- The free-side pivot of a robot's wrist. The wrist swings between the two cheeks of a fork; a reducer drives one side, and this part carries the other.
- Datum: the wrist's middle plane, measured outward.
- Wrist: side face at 48 mm, with a recess 84 mm across down to 42 mm; six M4 threads on a 75 circle in its floor.
- Ball bearing: 40 x 52 x 7 mm, inner ring from 54 to 61 mm, pressed on this part.
- Fork: inner face at 50 mm, with an 86 mm opening; a fixed cap begins at 53 mm.
- The last motor's cables pass through along the axis, with their plugs.
- Load: about 500 N across the axis at rest; ±115° of swing.
- 1,000 a year.

The cables want the largest hole that the 40 mm bearing allows. I bore 32 mm, which leaves a wall of 4 mm under the bearing. In C45 steel that is ample: 500 N acting 9.5 mm from the flange, on a ring with a modulus of 3,700 mm³, gives little more than 1 MPa.

The flange is 84 mm across and 6 mm thick. It fills the wrist's recess and lies flush with its side, 2 mm clear of the fork. The M4 heads stand 4 mm proud, but they turn inside the fork's opening and pass the cap with 1 mm to spare.

A 43 mm neck leads out to 54 mm and gives the bearing's inner ring its shoulder. The journal is 8 mm long and 0.01 mm over size for the press fit.

Flange rim and journal are turned in one chucking, so the bearing runs true to the wrist. Both mouths of the bore have 2 mm chamfers for the cables' sake.

CAD program (build123d, mm):

```python
"""Trunnion. z = 0 is the flange's inner face, 42 mm out from the wrist's middle plane; z points outward."""

from math import cos, hypot, radians, sin, tan
from typing import NamedTuple
from build123d import *

STOCK = 3
REAM_STOCK = 0.25
PLAY = 0.04
CLEARANCE = {3: 3.4, 4: 4.5, 5: 5.5, 6: 6.6, 8: 9, 10: 11, 12: 13.5}
TRUNNION_SEAT, TRUNNION_FLANGE, BEARING_AT, BEARING = 42, 84, 54, (40, 52, 7)  # 6808
JOURNAL = BEARING[0] + 0.01


def above(z, x=0, y=0):
    return Plane((x, y, z), (1, 0, 0), (0, 0, 1))


def below(z, x=0, y=0):
    return Plane((x, y, z), (1, 0, 0), (0, 0, -1))


def polar(radius, angle):
    return radius * cos(radians(angle)), radius * sin(radians(angle))


def ring(pcd, count, start=0.0):
    return [polar(pcd / 2, start + 360 * k / count) for k in range(count)]


class Seat(NamedTuple):
    """A round face or bore. cored: the opening that is there already; boss: a spigot left standing; lead: the chamfer at the mouth of a fit."""
    name: str
    d: float
    floor: float = 0
    top: float = 0
    at: tuple = (0, 0)
    cored: float = 0
    boss: float = 0
    lead: float = 0


class Flat(NamedTuple):
    """An oblong face."""
    name: str
    wide: float
    high: float
    at: tuple = (0, 0)
    floor: float = 0
    top: float = 2 * STOCK
    corner: float = 25


class Slot(NamedTuple):
    """A slot on a ray from at; near and far are the centres of its round ends."""
    name: str
    wide: float
    near: float
    far: float
    angle: float
    floor: float
    top: float = 0
    at: tuple = (0, 0)


class Track(NamedTuple):
    """An oblong groove for an O-ring, by its centre line."""
    name: str
    wide: float
    high: float
    corner: float
    d: float
    floor: float


class Holes(NamedTuple):
    """Drilled holes. thread: the tapped depth; sink: diameter and depth of a counterbore."""
    name: str
    points: list
    d: float
    depth: float
    top: float = 0
    thread: float = 0
    pitch: float = 0
    sink: tuple = ()
    reamed: float = 0

    @property
    def drill(self):
        return round(self.d) - REAM_STOCK if self.reamed else self.d - self.pitch


class Side(NamedTuple):
    """All that is cut from one direction."""
    name: str
    plane: Plane
    features: list


def through(name, points, size, depth, top=0.0, sink=()):
    return Holes(name, points, CLEARANCE[size], depth + 1, top, sink=sink)


TRUNNION_HOLES = ring(75, 6, 30)
TRUNNION = [(16, 0, 2), (TRUNNION_FLANGE / 2 - PLAY / 2, 0, 0.5), (TRUNNION_FLANGE / 2 - PLAY / 2, 6, 0.5), (21.5, 6), (21.5, BEARING_AT - TRUNNION_SEAT),
            (JOURNAL / 2, BEARING_AT - TRUNNION_SEAT), (JOURNAL / 2, 20, 0.5), (16, 20, 2)]
TRUNNION_SIDES = [Side("flange", below(0), [through("flange screws", TRUNNION_HOLES, 4, 6)])]


def outline(points):
    """A face through corners (u, v), or (u, v, radius) where they are rounded."""
    with BuildSketch() as sketch:
        Polygon(*[p[:2] for p in points], align=None)
        for u, v, *radius in points:
            if radius:
                fillet(sketch.vertices().sort_by_distance((u, v, 0))[0], radius[0])
    return sketch.sketch


def broken(profile):
    """A turned profile with its chamfers drawn out."""
    points = []
    for k, (r, z, *edge) in enumerate(profile):
        for other in (profile[k - 1], profile[(k + 1) % len(profile)]) if edge else ():
            step = edge[0] / hypot(other[0] - r, other[1] - z)
            points.append((r + (other[0] - r) * step, z + (other[1] - z) * step))
        points += [] if edge else [(r, z)]
    return points


def revolved(points, plane=Plane.XY):
    """A round solid about the plane's normal, from corners (radius, height)."""
    with BuildPart() as solid:
        with BuildSketch(Plane.XZ):
            add(outline(points))
        revolve(axis=Axis.Z)
    return plane * solid.part


def cutter(feature):
    """The room that a machined feature clears, on its side's plane."""
    f = feature
    if isinstance(f, Flat):
        with BuildPart() as room:
            with BuildSketch(above(f.floor, *f.at)):
                RectangleRounded(f.wide, f.high, f.corner)
            extrude(amount=f.top - f.floor + 1)
        return [room.part]
    if isinstance(f, Slot):
        with BuildPart() as room:
            with BuildSketch(above(f.floor, *f.at)):
                with Locations(polar((f.near + f.far) / 2, f.angle)):
                    SlotCenterToCenter(f.far - f.near, f.wide, rotation=f.angle)
            extrude(amount=f.top - f.floor + 1)
        return [room.part]
    if isinstance(f, Track):
        with BuildPart() as room:
            with BuildSketch():
                RectangleRounded(f.wide + f.d, f.high + f.d, f.corner + f.d / 2)
                RectangleRounded(f.wide - f.d, f.high - f.d, f.corner - f.d / 2, mode=Mode.SUBTRACT)
            extrude(amount=f.floor)
        return [room.part]
    r = f.d / 2
    if isinstance(f, Seat):
        mouth = [(r, f.top - f.lead), (r + f.lead, f.top)] if f.lead else [(r, f.top)]
        return [revolved([(f.boss / 2, f.floor), (r, f.floor), *mouth, (f.boss / 2, f.top)], above(0, *f.at))]
    core, sized = f.drill / 2, f.thread or f.reamed
    points = [(0, -f.depth - core * tan(radians(20))), (core, -f.depth)]
    points += [(core, -sized), (r, -sized)] if sized else []
    points += [(r, -f.sink[1]), (f.sink[0] / 2, -f.sink[1]), (f.sink[0] / 2, 0)] if f.sink else [(r, 0)]
    hole = revolved([*points, (0, 0)])
    return [Pos(u, v, f.top) * hole for u, v in f.points]


def machine(sides):
    """Cuts the faces, seats and holes of each side from the part that is being built."""
    add([side.plane * room for side in sides for feature in side.features for room in cutter(feature)], mode=Mode.SUBTRACT)


profile = TRUNNION
sides = TRUNNION_SIDES

with BuildPart() as piece:
    with BuildSketch(Plane.XZ):
        Polygon(*broken(profile), align=None)
    revolve(axis=Axis.Z)
    if sides:
        machine(sides)

result = piece.part
```
